Inside a small pressure bottle, one circuit board and one module must come out together with the end cap. Design what carries them.

Datum: the bottle's axis and the inner floor of the cap. The floor lies in a recess 84 mm across and 14 deep; beyond it the bore is 98 mm, free up to 142 mm from the floor. The cap has two M5 threads, 13 mm apart, 28 mm below the axis. Wiring from four sockets, on a 64 mm circle in the cap, must get past to both faces of the carrier.

The board is 96 × 76 mm, with holes 4 mm in from its edges, and stands on press-in M3 standoffs (4.2 mm holes). The module, 61 × 58 × 13 mm, has two M3 screws 48 mm apart across the bottle. All of it weighs about 0.3 kg. Twelve a year.

Sheet suits a flat carrier at this number: 4 mm aluminium 5052, which folds without cracks, laser-cut and bent once.

The shelf is 88 wide, with its underside 8 below the axis. Its lower corners lie 44.7 from the axis, so they clear the bore by 4.3. It ends 140 from the cap's floor, 2 short of the limit.

It starts only at 36. From there a single tongue, 26 wide, runs to the cap and folds down to the two M5 screws. The narrow tongue fits the recess and leaves both sides free for the wiring.

The board stands on top and the module hangs underneath, both centred 90 from the floor. The module's holes are tapped M3 in the sheet.

The tongue carries everything: 0.3 × 9.81 × 85 ÷ (26 × 4²/6) = 3.6 MPa at rest, so hard knocks are no worry.

CAD program (OpenSCAD, mm):

```openscad
// Bottle tray. x runs from the cap's floor into the bottle, and z is up from the shelf's underside, 8 below the bottle's axis.

$fn = 96;
eps = 0.01;

SIDES = [-1, 1];
CLEAR_M5 = 5.5;
TRAY_W = 88;
TRAY_L = 140;
TONGUE = [-13, 13];
TRAY_SCREWS = 6.5;
TRAY_T = 4;
TRAY_BEND = 5;
TRAY_FLANGE = 28;
TRAY_SCREW_DROP = 20;
TRAY_START = 36;
BOARD_INSET = 4;
SCANNER_BOARD = [96, 76];
SCANNER_BOARD_AT = [90, 0];
HALF_BRICK = [61, 58, 13];
BRICK_INSET = 5;
EXTENDER_AT = [90, 0];

bend = TRAY_BEND + TRAY_T;

function corners(size, inset, centre = [0, 0]) =
    [for (i = SIDES, j = SIDES) centre + [i * (size[0] / 2 - inset), j * (size[1] / 2 - inset)]];

// Where a module's screws go.
function module_holes(size, centre = [0, 0]) =
    [for (s = SIDES) centre + [0, s * (size[1] / 2 - BRICK_INSET)]];

function arc(centre, r, from, to, steps = 24) =
    [for (i = [0:steps]) let (a = from + (to - from) * i / steps) centre + r * [cos(a), sin(a)]];

module drilled(places, d) {
    for (p = places)
        translate([p[0], p[1], -eps])
            cylinder(d = d, h = TRAY_T + 2 * eps);
}

// The shelf, and its tongue from this x on.
module tray_outline(start) {
    w = TRAY_W / 2;
    polygon([
        [TRAY_START, -w], [TRAY_L, -w], [TRAY_L, w], [TRAY_START, w],
        [TRAY_START, TONGUE[1]], [start, TONGUE[1]],
        [start, TONGUE[0]], [TRAY_START, TONGUE[0]]
    ]);
}

module fold() {
    centre = [bend, -TRAY_BEND];
    polygon(concat(
        [[0, -TRAY_FLANGE], [TRAY_T, -TRAY_FLANGE]],
        arc(centre, TRAY_BEND, 180, 90),
        [[bend + 2, 0], [bend + 2, TRAY_T]],
        arc(centre, bend, 90, 180)
    ));
}

difference() {
    union() {
        linear_extrude(TRAY_T)
            tray_outline(bend + 1);
        translate([0, TONGUE[1], 0])
            rotate([90, 0, 0])
                linear_extrude(TONGUE[1] - TONGUE[0])
                    fold();
    }
    for (s = SIDES)
        translate([-eps, s * TRAY_SCREWS, -TRAY_SCREW_DROP])
            rotate([0, 90, 0])
                cylinder(d = CLEAR_M5, h = TRAY_T + 2 * eps);
    drilled(corners(SCANNER_BOARD, BOARD_INSET, SCANNER_BOARD_AT), 4.2);
    drilled(module_holes(HALF_BRICK, EXTENDER_AT), 3);  // M3
}
```
